Players push their own mouthpiece into this socket, which sits on the top end of a trumpet's tuning pipe. Heights are from the pipe's shoulder.

- Pipe: a 9.6 mm spigot rises 4.5 mm above the shoulder, with an 8 mm bore at its end.
- Mouthpiece shank: taper 1:20, 8.6 mm across its tip, entering 22 mm. The tip stops 2 mm above the spigot. It must hold by friction and come out by hand.
- When the pipe is pushed in, the socket enters a collar of 13.4 mm outside diameter. The collar's bore is 11.3 mm for the top 16.5 mm and 11 mm below that, in its clamping band. It must stop on the collar's top face when that is 20 mm above the shoulder.
- 100 N may press on the mouthpiece.
- Breath and sweat; always in sight.
- 800 a year.

The job is two bores back to back, both reached from an open end, so it is turned from C360 brass and silver-plated.

From below, a 9.7 mm socket takes the spigot with 0.1 mm for braze. Above it the 1:20 taper runs from 8.5 mm to 9.7 mm at the mouth, which grips the shank over its full 22 mm. The whole piece is 28.5 mm long.

Outside, the lower part grows from 10.8 to 11.1 mm and so passes into the 11.3 mm collar. Its lowest 3.5 mm enter the 11 mm band, and at no more than 10.85 mm across they clear that too. A ring 11.8 mm across begins at 20 mm and is the stop. It overlaps the collar by only 0.25 mm all round, yet that is 9 mm², so 100 N gives 11 MPa.

The wall at the mouth is 0.55 mm. Even with no friction, the taper would turn 100 N into 100 / (2π × 0.025) = 640 N of hoop force, roughly 30 MPa on average over the gripped length.

CAD program (FreeCAD, mm):

```python
"""Receiver. z = 0 lies 2 mm below the pipe's shoulder."""

import FreeCAD as App
import Part
from FreeCAD import Vector

GAP = 0.1
COLLAR_CLEAR = 11.3  # the collar's bore above its clamping band
PIPE_IN = 22
SHANK_TIP, SHANK_TAPER, SHANK_IN, SHANK_GAP = 8.6, 1 / 20, 22, 2  # cornet shank
RECEIVER_L, RECEIVER_D, STOP_RING_D, STOP_RING_TOP = 30.5, 10.8, 11.8, 23.5
RECEIVER_FOOT, PIPE_SPIGOT = 2, 9.6
PIPE_TOP = RECEIVER_L - SHANK_IN - SHANK_GAP


def turned(*corners):
    """Revolves a section about z. A corner is (diameter, z)."""
    points = [Vector(d / 2, 0, z) for d, z in corners]
    section = Part.Face(Part.makePolygon(points + points[:1]))
    return section.revolve(Vector(0, 0, 0), Vector(0, 0, 1), 360)


socket = PIPE_SPIGOT + GAP
piece = turned(
    (socket, RECEIVER_FOOT), (RECEIVER_D, RECEIVER_FOOT), (COLLAR_CLEAR - 2 * GAP, PIPE_IN), (STOP_RING_D, PIPE_IN),
    (STOP_RING_D, STOP_RING_TOP), (RECEIVER_D, STOP_RING_TOP + 0.5), (RECEIVER_D, RECEIVER_L),
    (SHANK_TIP + SHANK_IN * SHANK_TAPER, RECEIVER_L), (SHANK_TIP - SHANK_GAP * SHANK_TAPER, PIPE_TOP), (socket, PIPE_TOP),
)

# outer rim of the mouth
rim = [
    e for e in piece.Edges
    if isinstance(e.Curve, Part.Circle)
    and abs(e.Curve.Center.z - RECEIVER_L) < 1e-6
    and abs(e.Curve.Radius - RECEIVER_D / 2) < 1e-6
]
result = piece.makeFillet(0.3, rim)
Part.show(result)
```
